- Stops a grapple's lever pin from turning or sliding out. The pin joins the cylinder's rod and two links to a shell.
- The pin's end has a stub 35.6 mm in diameter and 6 mm long, chamfered 4 mm at its rim. The flag is joined to it there.
- It lies flat on the shell's rib, which has an M8 thread 75 mm from the pin's axis.
- The frame's side plate passes 10 mm from the rib's face as the shell swings. Flag and screw must stay clear of it.
- Friction of rod and links drags the pin round with up to 900 N m.
- 200 a year; wet, with grit between the moving plates.

At 75 mm the 900 N m become 12 kN on the screw. A grade 10.9 M8 shears at about 23 kN, so one screw is enough.

Only 10 mm separate rib and frame. The flag is 6 mm thick and its screw is countersunk, which leaves 4 mm free.

The outline is a belt round two circles, 25 mm in radius at the pin and 15 mm at the screw, so it is widest where it bends most. Beside the stub it is about 45 mm wide and sees some 330 MPa in the worst grip. S355 bears that, with little to spare.

The 36 mm hole fits the stub with 0.4 mm of play. The stub's chamfer is filled with weld from outside, so the flag still seats on bare steel. The torque shears the weld with 900,000 / (17.8 × 112 × 4), about 113 MPa, and the screw's 12 kN add 12,000 / (112 × 4), about 27 MPa. On the side toward the screw that makes 140 MPa; S355 yields in shear at about 205.

It is laser cut, then countersunk.

The part in build123d (millimetres):

```python
"""Drive flag."""

from math import asin, atan2, cos, degrees, dist, radians, sin
from build123d import *

def polar(radius, angle, centre=(0, 0)):
    return centre[0] + radius * cos(radians(angle)), centre[1] + radius * sin(radians(angle))


def heading(a, b):
    return degrees(atan2(b[1] - a[1], b[0] - a[0]))


M8, M10, M12 = (8, 1.25), (10, 1.5), (12, 1.75)
CLEAR = {M8: 9, M10: 11, M12: 13.5}
SINK = {M8: 18, M10: 22.5, M12: 27}  # countersinks for ISO 10642
LEVER_FLAG_T = 6
LEVER_FLAG_SEAT = 36
HIGH_FLAG_ARM = 75


def contour(*circles):
    """The face inside a belt that runs anticlockwise round circles (x, y, r). r < 0 is a hollow, r = 0 a corner."""
    runs = []
    for a, b in zip(circles, circles[1:] + circles[:1]):
        normal = heading(a, b) + degrees(asin(round((a[2] - b[2]) / dist(a[:2], b[:2]), 12))) - 90
        runs.append((polar(a[2], normal, a), polar(b[2], normal, b), normal))
    with BuildSketch() as sketch:
        with BuildLine():
            for circle, (_, arrives, before), (leaves, goes_to, after) in zip(circles, runs[-1:] + runs, runs):
                if circle[2]:
                    sweep_angle = (after - before) % 360 - (360 if circle[2] < 0 else 0)
                    ThreePointArc(arrives, polar(circle[2], before + sweep_angle / 2, circle), leaves)
                if dist(leaves, goes_to) > 1e-4:
                    Line(leaves, goes_to)
        make_face()
    return sketch.sketch


UP = (0, 0, 1)
arm = HIGH_FLAG_ARM

with BuildPart() as flag:
    extrude(contour((0, 0, 25), (arm, 0, 15)), LEVER_FLAG_T, dir=UP)
    Hole(LEVER_FLAG_SEAT / 2)
    with Locations((arm, 0, LEVER_FLAG_T)):
        CounterSinkHole(CLEAR[M8] / 2, SINK[M8] / 2, counter_sink_angle=90)

result = flag.part
```
